The rear wheels that one sees on this toy car do not turn. They are black wheel faces set in white rims on the body, and this part is that face.

- Seat in the body: a round recess 18.8 mm across at its floor and 0.8 mm deep.
- In the middle of the recess is a hole, 3.2 mm across. It goes right through the wall, which is about 1.4 mm thick there. Behind it turns the head of the hidden drive wheel's axle, about 3 mm from the recess's floor.
- Six white spokes, each 1.1 mm wide, stand in the recess. They start 4.3 mm from the centre and run out to the edge. Their tops follow a shallow dome that peaks a little over 2 mm above the floor.
- The spokes must show between black fields, and the face must look like a sports wheel.
- Children will pick at it with their nails, so it should offer no loose edge and must not turn.
- Two per car, 60,000 a year.

A black disc with white spokes would need painting or two colours in one mould. Here the white spokes belong to the body, so the cap is a single moulding in black ABS with six slots that let them through.

The slots are 1.3 mm wide, 0.1 mm clear of a spoke on each side. They start 4.2 mm from the centre and run out through the edge, which leaves a solid middle that joins the six black fields. The spokes also key the cap, so a round peg is enough.

The disc is 18.6 mm across, with a 0.9 mm edge and a crown 1.4 mm higher. The edge is only 0.1 mm above the rim, which gives a nail little to catch.

The peg, 3 mm across and 2 mm long, is glued in its hole with 0.1 mm all round for the glue. The wall grips about 1.4 mm of it; the last 0.6 mm stands out behind, about 1 mm clear of the axle's head. The glue goes on sparingly at the peg's root, so that no drop is pushed through to the axle. A 1.2 mm core hole from behind keeps the peg from drawing a sink mark into the dome.

The model, in CadQuery:

```python
"""Rear cap."""

import math
import cadquery as cq

DRAFT = 1
LEAN = math.tan(math.radians(DRAFT))
REAR_CAP = (30.4, 13.5, 18.6)
CAP_EDGE = 0.9
CAP_CROWN = 1.4
CAP_SLOTS, CAP_SLOT_W, CAP_SLOT_R = 6, 1.3, 4.2
CAP_PEG_D = 3
CAP_PEG_L = 2
CAP_PEG_CORE = 1.2


def post(x, y, d, root, tip):
    """A round boss or core pin with draft, d across at its tip."""
    height = abs(tip - root)
    return cq.Workplane(
        obj=cq.Solid.makeCone(
            d / 2,
            d / 2 + height * LEAN * 0.7,
            height,
            cq.Vector(x, y, tip),
            cq.Vector(0, 0, root - tip),
        )
    )


def cap_form(d):
    """A wheel cap's domed disc."""
    top = CAP_EDGE + CAP_CROWN
    rim = d / 2 - 0.05
    radius = (rim**2 + CAP_CROWN**2) / (2 * CAP_CROWN)
    half = math.asin(rim / radius) / 2
    return (
        cq.Workplane("XZ")
        .lineTo(d / 2, 0)
        .lineTo(rim, CAP_EDGE)
        .threePointArc(
            (radius * math.sin(half), top - radius * (1 - math.cos(half))),
            (0, top),
        )
        .close()
        .revolve(360, (0, 0), (0, 1))
    )


def spokes(d, width, height):
    return (
        cq.Workplane("XY")
        .polarArray((CAP_SLOT_R + d) / 2, 90, 360, CAP_SLOTS)
        .slot2D(d - CAP_SLOT_R - CAP_SLOT_W + width, width)
        .extrude(height)
    )


d = REAR_CAP[2]

peg = (
    cq.Workplane("XY")
    .circle(CAP_PEG_D / 2)
    .extrude(-CAP_PEG_L)
    .faces("<Z")
    .edges()
    .chamfer(0.3)
)

result = (
    cap_form(d)
    .cut(spokes(d, CAP_SLOT_W, CAP_EDGE + CAP_CROWN))
    .union(peg)
    .cut(post(0, 0, CAP_PEG_CORE, -CAP_PEG_L - 0.1, 0.5))
)
```
